When a robot's tool shaft reaches the top of its travel, a collar on it must meet a urethane ring, 26 x 38 mm, fixed above. The shaft is 25 mm in diameter. Just under the collar's place is a ball bearing whose inner ring, 28 mm across, turns with the shaft and is backed by a lock nut; its upper face is the datum. The bearing's cap does not turn. It has a 29 mm hole, its top is at 4 mm, and six screws stand on it on a 24 mm radius: five heads, 7 mm wide, reach up to 8 mm, and the sixth sits on an 8 mm wide spacer and reaches 16 mm. The collar's top must be at 15 mm. In a crash the ring presses on it with up to 9.8 kN. It hangs in the open under the arm, above the customer's product. 1,000 a year, one for each robot.

A clamp alone would slip under 9.8 kN, so the collar stands on the bearing's inner ring and passes the blow on to the lock nut. A neck 27.8 mm across and 6 mm long reaches down through the cap's hole with 0.6 mm of room all round. Its face, less chamfer and slit, is about 90 mm², so the blow presses with about 109 MPa.

The body is 38 mm across, like the urethane ring, and 9 mm high. It runs 2 mm above the cap, 1.5 mm inside the five screw heads and 1 mm inside the spacer. The clamp screw is tighter: an ordinary M3 socket head, 3 mm high, stands 0.7 mm out of the body's side and passes the spacer with only 0.3 mm, of which the spacer's play on its own screw can take half. So the clamp screw must be a low-head one (DIN 7984), whose head is 2 mm high; that leaves over 0.5 mm.

With the force taken by the neck, the clamp only has to stop the collar creeping up the shaft. One M3 screw across a 1.6 mm slit does that and leaves the shaft unmarked. Stainless 303 turns well and does not rust over the product.

CAD program (OpenSCAD, mm):

```openscad
// Lower collar. A stop collar that one screw draws shut across its slit. z = 0 is the body's underside; the bearing's inner ring, the datum, is at z = -6.

$fn = 96;
eps = 0.01;

QUILL_D = 25;
YOKE_Z = 415;
LOW_COLLAR_Z = 423;
LOW_COLLAR_H = 9;
CLEAR = 3.4;

CAP_PILOT = 2;
SHOULDER_Z = YOKE_Z + CAP_PILOT;
LOW_COLLAR_D = 38;
SLIT = 1.6;
COLLAR_SEAT = 4;
COLLAR_THREAD = 16;  // the thread's depth; this collar's M3 is tapped through
LOW_COLLAR_NECK = [27.8, LOW_COLLAR_Z - SHOULDER_Z];  // diameter, height

d = LOW_COLLAR_D;
h = LOW_COLLAR_H;
neck = LOW_COLLAR_NECK;
size = 3;


// The half section of the collar, with its corners chamfered.
module collar_profile() {
    bore = (QUILL_D + 0.02) / 2;
    polygon([
        [bore, -neck[1] + 0.3],
        [bore + 0.3, -neck[1]],
        [neck[0] / 2, -neck[1]],
        [neck[0] / 2, 0],
        [d / 2 - 0.8, 0],
        [d / 2, 0.8],
        [d / 2, h - 0.8],
        [d / 2 - 0.8, h],
        [bore + 0.4, h],
        [bore, h - 0.4]
    ]);
}

// A hole that starts at y and runs towards -y.
module hole(diameter, depth, y) {
    x = 0.75 * size + 1 - d / 2;
    translate([x, y, h / 2])
        rotate([90, 0, 0])
            cylinder(d = diameter, h = depth);
}

module collar_holes() {
    // sink
    hole(1.5 * size + 1.5, d / 2 - COLLAR_SEAT, d / 2);
    // clear
    hole(CLEAR, COLLAR_SEAT - SLIT / 4 + eps, COLLAR_SEAT + eps);
    // clamp
    hole(size, COLLAR_THREAD, 0);
}

difference() {
    rotate_extrude() collar_profile();
    collar_holes();
    // slit
    translate([-d, -SLIT / 2, -neck[1] - eps])
        cube([d, SLIT, neck[1] + h + 2 * eps]);
}
```
